The shoulder joint of a bench robot uses a strain wave cup set, and needs the housing that keeps gear, motor and output bearing in line. Take z = 0 at the front face of the motor housing, whose Ø110 pilot is 6 mm long. In front of it come an end shield, Ø110 × 4, and the circular spline, Ø110 × 14. All three are matched to the bore that takes them, 0.01 mm under it. The flexspline is up to Ø80.7 and ends at z = 41.8, with a rounded corner. A crossed roller bearing, 50 × 80 × 13, sits with its rear face at 43.5; its outer ring wants a shoulder of Ø74. A cap clamps that ring, centred on Ø88 with twelve M3 on Ø96. Twelve M5 screws on Ø100 run through the whole stack, eight of them on into the arm, whose recess is Ø114.4. Their heads bear on the housing itself, at z = 49.5, in Ø9 wells through the cap. Peak torque is 250 N m. Twenty are needed yearly.

The wave generator must run true in the circular spline, so motor housing, end shield and spline all sit in one Ø110 bore, 22.5 mm deep. Its rear skirt reaches 4.5 mm over the motor's pilot and is 2 mm thick, inside an outside diameter of 114.

Ahead of the bore the room narrows to Ø86, which forms the shoulder for the spline and clears the flexspline by 2.6 mm a side. It closes in a cone that follows the cup's corner. The bearing's seat is 12.8 mm deep for a 13 mm ring, so 0.2 mm stands proud and the cap is sure to clamp it.

The spigot for the cap is Ø87.96. Its M3 threads stand half a step off the M5 holes. The eight M5 screws that reach the arm each pass on 250 / (0.05 × 8) = 625 N of the torque, which friction carries. I turn it from 6061 tube, drill and tap it, and anodise it with the Ø110 bore and the bearing's seat masked. A film of 10 µm grows about 5 µm a side, which would take up all of the 0.01 mm play in that bore.

The model, in CadQuery:

```python
"""Gear housing. Holds J2's motor housing, end shield, circular spline and roller bearing in line."""

import cadquery as cq

FIT = 0.04  # a pilot is this much under its H7 bore
DRAW = 0.2  # stays open under a bolted face, so that the screws nip a bearing ring even at its least width
LEAD = 0.5  # lead-in chamfer
PILOT = 2.5  # length of a short pilot
CLEAR_M5 = 5.5  # clearance hole
PITCH_M3, CORE_M3 = 0.5, 2.5  # pitch, tap drill
RUN_OUT = 3.5  # pitches that a tap drill goes past the thread

OD, FT, PCD, N, OUT_Z = 114, 49.5, 100, 12, 59  # SIZE_32
CUP_OD, CUP_WIDTH, CUP_CORNER, CUP_REACH = 110, 14, 3.5, 23.8
ROLLER_OD, ROLLER_WIDTH = 80, 13
OUTER_STOP = 74  # the shoulder for the roller bearing's outer ring
SKIRT, ROOM, SPIGOT = 4.5, 86, 88  # GEAR_CASE
CAP_PCD, CAP_M, CAP_DEPTH = 96, 3, 7  # the bearing cap has screws of its own
SHIELD_T = 4

CUP_SEAT = SHIELD_T + CUP_WIDTH
CUP_FACE = CUP_SEAT + CUP_REACH
ROLLER_Z = OUT_Z - PILOT - ROLLER_WIDTH
TOP = ROLLER_Z + ROLLER_WIDTH - DRAW
SPIGOT_R = (SPIGOT - FIT) / 2


def tapped(m, depth, pitch, core):
    """A blind tapped hole from z = 0 down: the thread, the tap drill's run-out and its point."""
    deep = depth + RUN_OUT * pitch
    return (
        cq.Workplane("XZ")
        .polyline([
            (0, 0), (m / 2, 0), (m / 2, -depth), (core / 2, -depth),
            (core / 2, -deep), (0, -deep - 0.18 * core),
        ])
        .close()
        .revolve(360, (0, 0, 0), (0, 1, 0))
    )


gear_housing_section = [
    (CUP_OD / 2, -SKIRT + LEAD),
    (CUP_OD / 2 + LEAD, -SKIRT),
    (OD / 2 - LEAD, -SKIRT),
    (OD / 2, -SKIRT + LEAD),
    (OD / 2, FT),
    (SPIGOT_R, FT),
    (SPIGOT_R, TOP - LEAD),
    (SPIGOT_R - LEAD, TOP),
    (ROLLER_OD / 2 + LEAD, TOP),
    (ROLLER_OD / 2, TOP - LEAD),
    (ROLLER_OD / 2, ROLLER_Z),
    (OUTER_STOP / 2, ROLLER_Z),
    (OUTER_STOP / 2, ROLLER_Z - 1.2),
    (ROOM / 2, CUP_FACE - CUP_CORNER),
    (ROOM / 2, CUP_SEAT),
    (CUP_OD / 2, CUP_SEAT),
]

# the flange screws pass through
housing = (
    cq.Workplane("XZ")
    .polyline(gear_housing_section)
    .close()
    .revolve(360, (0, 0, 0), (0, 1, 0))
    .copyWorkplane(cq.Workplane("XY", origin=(0, 0, FT)))
    .polarArray(PCD / 2, 180 / N, 360, N)
    .hole(CLEAR_M5)
)

cap_screw = tapped(CAP_M, CAP_DEPTH, PITCH_M3, CORE_M3).translate((CAP_PCD / 2, 0, FT))
for k in range(N):
    housing = housing.cut(cap_screw.rotate((0, 0, 0), (0, 0, 1), 360 * k / N))

result = housing
```
